A robot's turning frame sits on an oil-filled reducer, and its cables rise through the middle. I need the fixed tube that keeps oil and cables apart. Heights are from the base's machined face under the reducer.

- Base: a recess 150 mm across and 6 mm deep, over a cast hole about 95 mm wide.
- Reducer carrier: it lands on that same face, with a bore of 126 mm. Its O-ring, about 137 mm in mean diameter, needs a face to seal on.
- Centre gear: it turns round the tube from +10 to +216 mm, with a bore of 104 mm.
- Frame: it carries a 100 × 120 × 12 mm lip seal from +228.5 to +240.5 mm and turns at up to 15 rpm, 170° each way.
- Inside: lines of 24, 12 and 10 mm, which twist with the frame.

Nothing else loads it. We build 400 a year.

The tube has to be a seal track at the top and a sealing face at the bottom. I turn it in one piece from thick C45 tube and grind the outside where the lip runs. At 15 rpm the lip slides at π × 0.1 × 15 / 60 = 0.08 m/s, so the track needs no hardening.

The flange is 150.08 mm across and 6 mm thick. It presses into the recess and lies flush, so the carrier's O-ring seals on its top and the carrier keeps it down.

The outside is 100 mm all the way up, which leaves 2 mm to the turning gear. The bore is 88 mm: a 6 mm wall, and plenty of room for three lines to twist. The tube ends 246 mm above the base's face, 5.5 mm past the seal. Its end must lead the lip on as the frame comes down, so its outer chamfer is 30° to the axis, down to 94.5 mm across and 4.8 mm long. A common edge chamfer of 0.8 mm at 45° would take only 1.6 mm off the diameter, where a lip seal for 100 mm wants 5.5 mm, and the lip could catch on the edge and fold or tear. The long chamfer begins 0.7 mm above the seal, so the lip still runs on the full 100 mm.

The part in FreeCAD (millimetres):

```python
"""Cable tube. z runs up from the underside of the base's feet; the base's machined face under the reducer lies at z = 184."""

import FreeCAD as App
import Part
from FreeCAD import Vector

LEAD = 0.8  # lead-in chamfer of seats
TIGHT = 0.04  # on the diameter of a ground shank that is pressed in; twice that on large and turned ones

BASE_TOP, DECK = 184, 425

TUBE_D, TUBE_BORE, TUBE_FLANGE = 100, 88, (150, 6)  # cable tube of axis 1
TUBE_LEAD = (94.5, 4.8)  # its upper end leads the seal's lip on, at 30 degrees to the axis: diameter at the end, length

start, end = BASE_TOP - TUBE_FLANGE[1], DECK + 5
flange_r = TUBE_FLANGE[0] / 2 + TIGHT
tube_r, bore_r = TUBE_D / 2, TUBE_BORE / 2

# Corners (r, z): up the outside, then down the bore
profile = [
    (flange_r - LEAD, start),
    (flange_r, start + LEAD),
    (flange_r, BASE_TOP - LEAD),
    (flange_r - LEAD, BASE_TOP),
    (tube_r, BASE_TOP),
    (tube_r, end - TUBE_LEAD[1]),
    (TUBE_LEAD[0] / 2, end),
    (bore_r + LEAD, end),
    (bore_r, end - LEAD),
    (bore_r, start + LEAD),
    (bore_r + LEAD, start),
]

outline = Part.makePolygon([Vector(r, 0, z) for r, z in profile + profile[:1]])
result = Part.Face(outline).revolve(Vector(0, 0, 0), Vector(0, 0, 1), 360)
Part.show(result)
```
